A welding torch stands beside a robot's teaching handle, parallel to it. This bracket joins the two. The origin is the centre of the handle's end face; x points to the torch, z away from the handle.
- Handle: Ø31.46 spigot 3 mm high; four M6 threads 10 mm deep on Ø50 at 0°, 90°, 180° and 270°; Ø4 dowel at radius 27 and 20°, 5 mm proud.
- Torch axis at x = 170. Its clamp's block starts at x = 149, and a tongue from it reaches back to x = 130 over the bracket's outer face, with two M8 threads at x = 139, y = ±10.
- A knock of 150 N along y hits the nozzle at z = 344.
- The nozzle should hardly move against the handle.
- Spatter and gloves. 1,000 a year.

The knock acts far in front of the bracket, so it mainly twists it: 150 × 336 mm is about 50 N·m. Strength is easy; stiffness sets the thickness. At 15 mm the twist moves the nozzle by about 1.3 mm under the full knock, where 8 mm plate would let it go by about 8. The stress beside the clamp's tongue is only some 18 MPa.

So it is a flat 15 mm plate of 6061-T6, milled and powder coated, with no welds to pull it out of line. It is 64 mm wide round the handle's screws and tapers to 44 mm at the torch. The corners behind the handle are rounded to 16 mm. The outline has a 0.5 mm chamfer on both faces, because sharp edges would be wrong beside gloved hands and would leave the powder thin there. The blunt corners where the taper begins are rounded to 16 mm too, so that the chamfer runs on past them without a break.

The M6 heads are sunk 4 mm. That leaves 11 mm under them, and a 20 mm screw then fills 9 of the 10 mm of thread. A 4 mm deep recess centres the plate on the spigot, and the dowel sets its direction. Recess and dowel hole are masked from the powder: they have only 0.04 and 0.05 mm of play, and a coat of 0.06 mm on each wall would take 0.12.

CAD program (CadQuery, mm):

```python
"""Offset plate."""

import math
import cadquery as cq

LEAD = 0.5  # lead-in chamfer
CLEAR = {2.5: 2.9, 3: 3.4, 4: 4.5, 5: 5.5, 6: 6.6, 8: 9}
DOWEL_D, DOWEL = 4, 10  # the large joint's dowel
ISO_PCD = 50
ISO_RECESS_D = 31.5
CORE_SPIGOT = 3
PLATE, PLATE_W, PLATE_END_W, PLATE_BACK = 15, 64, 44, 32
PLATE_DOWEL, PLATE_SINK = (27, 20), 4  # the dowel's radius and angle; depth of the screw heads
PLATE_BREAK = 0.5  # chamfer round both faces, for gloved hands and the powder
TORCH_X = 170
CLAMP_BACK = 21
TONGUE_SCREWS = [(-31, -10), (-31, 10)]


def polar(r, angle):
    return r * math.cos(math.radians(angle)), r * math.sin(math.radians(angle))


def plate_blank():
    end = TORCH_X - CLAMP_BACK
    half = [(-PLATE_BACK, PLATE_W / 2), (PLATE_BACK, PLATE_W / 2), (end, PLATE_END_W / 2)]
    return (
        cq.Workplane("XY")
        .polyline([(x, -y) for x, y in half] + half[::-1])
        .close()
        .extrude(PLATE)
        .edges("|Z and (not >X)")
        .fillet(16)  # all but the two corners at the clamp
        .faces("|Z")
        .edges()
        .chamfer(PLATE_BREAK)
    )


def pilot():
    r, depth = ISO_RECESS_D / 2, CORE_SPIGOT + 1
    return (
        cq.Workplane("XZ")
        .polyline([(0, 0), (r + LEAD, 0), (r, LEAD), (r, depth), (0, depth)])
        .close()
        .revolve(360, (0, 0, 0), (0, 1, 0))
    )


def plate_dowel():
    """Reamed hole, with the drill's point below it."""
    d, depth = DOWEL_D + 0.05, DOWEL / 2 + 1
    core = d - 0.2
    return (
        cq.Workplane("XZ")
        .polyline([
            (0, 0), (d / 2, 0), (d / 2, depth), (core / 2, depth),
            (core / 2, depth + 0.6), (0, depth + 0.6 + 0.18 * core),
        ])
        .close()
        .revolve(360, (0, 0, 0), (0, 1, 0))
        .translate((*polar(*PLATE_DOWEL), 0))
    )


result = (
    plate_blank()
    .cut(pilot())
    # plate screws
    .faces(">Z")
    .workplane(origin=(0, 0, PLATE))
    .polarArray(ISO_PCD / 2, 0, 360, 4)
    .cboreHole(CLEAR[6], 11, PLATE_SINK)
    .cut(plate_dowel())
    # clamp screws
    .faces(">Z")
    .workplane(origin=(TORCH_X, 0, PLATE))
    .pushPoints(TONGUE_SCREWS)
    .hole(CLEAR[8])
)
```
